Inside the welded steel hull of a tracked robot, each side wall carries an overhanging track module. This part leads the module's tilting load from the wall into the hull's floor and rim.

Heights are from the floor's top face, depths from the wall's inner face.

- A 10 mm thick pad on the wall reaches from the floor up to 142 mm.
- Two bolts pass through the pad at heights of 14 and 122 mm, 37 mm apart along the hull. Their 13 mm heads need a straight key from inboard.
- A rail runs along the wall with its underside at 263 mm; it is 16 mm deep.
- The battery's stops begin at a depth of 85 mm.
- Worst load: the bolts bring a tilting moment of 220 N m, as a push and a pull, when the loaded robot lands on one track.
- Dry, painted interior; part of a welded hull.
- 400 a year.

The load is a couple on the wall, so the part works as an upright beam held at floor and rim.

It is a flat 5 mm plate, laser-cut from S235, which welds readily to the hull and needs no tooling. It stands between the two bolts and leaves about 9 mm beside each head.

The reaction at the rim is 220 N m / 0.263 m = 836 N. The moment is greatest at the upper bolt, 141 mm below the rail: 118 N m. There the plate is 40 mm deep, from the pad's face out to 50 mm, and sees 118,000 / (5 x 40² / 6) = 88 MPa.

Above the pad it steps back to the wall, 0.5 mm clear of the pad's top edge. From there it tapers from 50 to 16 mm, because the moment falls to nothing at the rail, and it ends flush with the rail's depth.

The model, in OpenSCAD:

```openscad
// Mount rib. Its x runs inboard from the wall, its y up from the ground; the floor's top face is at y = 116. It stands on the floor, steps over the mount pad and ends under the rim rail.

$fn = 96;

HULL_FLOOR = 113;
HULL_TOP = 387;
WALL = 3;
INNER_FLOOR = HULL_FLOOR + WALL;
BAR = 16;
RAIL_T = 8;
PAD_T = 10;  // doublers inside the hull
PAD_R = 20;
MOUNT_RIB_W = 50;
PLATE = 5;
MOUNTS = [[150, 238], [113, 130], [-231, 149]];  // where the module is bolted to the hull

MOUNT_PAD_TOP = MOUNTS[0][1] + PAD_R;

step = MOUNT_PAD_TOP + 0.5;
top = HULL_TOP - RAIL_T;

linear_extrude(PLATE)
    polygon([
        [PAD_T, INNER_FLOOR],
        [MOUNT_RIB_W, INNER_FLOOR],
        [MOUNT_RIB_W, step],
        [BAR, top],
        [0, top],
        [0, step],
        [PAD_T, step]
    ]);
```
